Eight identical spring fingers connect a disposable sensor to the circuit board of a handheld cell counter. At 3,000 counters a year that makes 24,000 fingers. Design one finger.

The datum is the underside of the board and the axis of the finger's hole in it.
- Board: 1.2 mm thick, hole 0.8 mm, soldered.
- A plastic carrier under the board grips the finger as far as 0.6 mm from the hole's axis. Beyond that it is free.
- The sensor's contact face lies 1.7 mm below the board. The pad's centre is 6.4 mm from the hole's axis.
- The sensor slides in parallel to the board, toward the hole, and out again at every count. It must not catch the finger.
- Press on the pad with about 0.3 N. The eight fingers share an insertion force limit of 15 N with other parts.
- The measuring current is only 20 µA.
- Neighbouring fingers are 1.5 mm apart, centre to centre.

At 24,000 a year a stamped strip is cheaper than a bought spring probe. Phosphor bronze 0.2 mm thick gives the spring, and gold plating keeps the surface free of oxide that 20 µA might not get through.

The blade is 0.8 mm wide, leaving 0.7 mm to its neighbour. It slopes down from the board so that, unloaded, its contact point lies 0.35 mm below the sensor's face. The sensor bends it by that much. With 5.7 mm free, the rate is 3 × 110,000 × 0.00053 / 5.7³ = 0.95 N/mm, so it presses with 0.33 N. The stress at the root is 0.33 × 5.7 / 0.0053 = 350 MPa, which spring-hard bronze can take.

The tip turns up and ends about 0.3 mm above the sensor's face, so the incoming edge slides under it. The bend by the board lies inside the carrier, and only the straight blade flexes.

The tail narrows to 0.5 mm for the hole. It is 2 mm long and stands 0.8 mm out of the board for soldering.

The model, in build123d:

```python
"""Sensor contact."""

import math
from build123d import *

CONTACT_T = 0.2
CONTACT_W = 0.8
TAIL_W = 0.5
CONTACT_R = 0.7
CONTACT_LEGS, CONTACT_BENDS = (2, 0.65, 6.5, 1.3), (78, 46)  # tail, shoulder, blade, tip


def rib(x0, x1, y0, y1, tip, root, draft=0.7):
    """A drafted block along z, to these sizes at its tip."""
    (y0, y1), more = sorted((y0, y1)), abs(root - tip) * math.tan(math.radians(draft))
    return Solid.make_loft([Wire.make_polygon([(x0 - m, y0 - m, z), (x1 + m, y0 - m, z), (x1 + m, y1 + m, z), (x0 - m, y1 + m, z)]) for z, m in ((tip, 0), (root, more))], True)


def contact_line():
    """The contact's middle line in x and z, from its tail's end; the origin is on the board's underside."""
    tail, shoulder, blade, tip = CONTACT_LEGS
    points = [Vector(0, tail), Vector(0, -shoulder)]
    for long, angle in ((blade, CONTACT_BENDS[0]), (tip, sum(CONTACT_BENDS))):
        points.append(points[-1] + Vector(0, -long).rotate(Axis.Z, angle))
    return points


with BuildPart() as contact:
    with BuildSketch(Plane.XZ):
        with BuildLine():
            FilletPolyline(*contact_line(), radius=CONTACT_R)
        trace(line_width=CONTACT_T)
    extrude(amount=CONTACT_W / 2, both=True)
    add([rib(-1, 1, side * TAIL_W / 2, side * CONTACT_W, 0, 3, 0) for side in (-1, 1)], mode=Mode.SUBTRACT)

result = contact.part
```
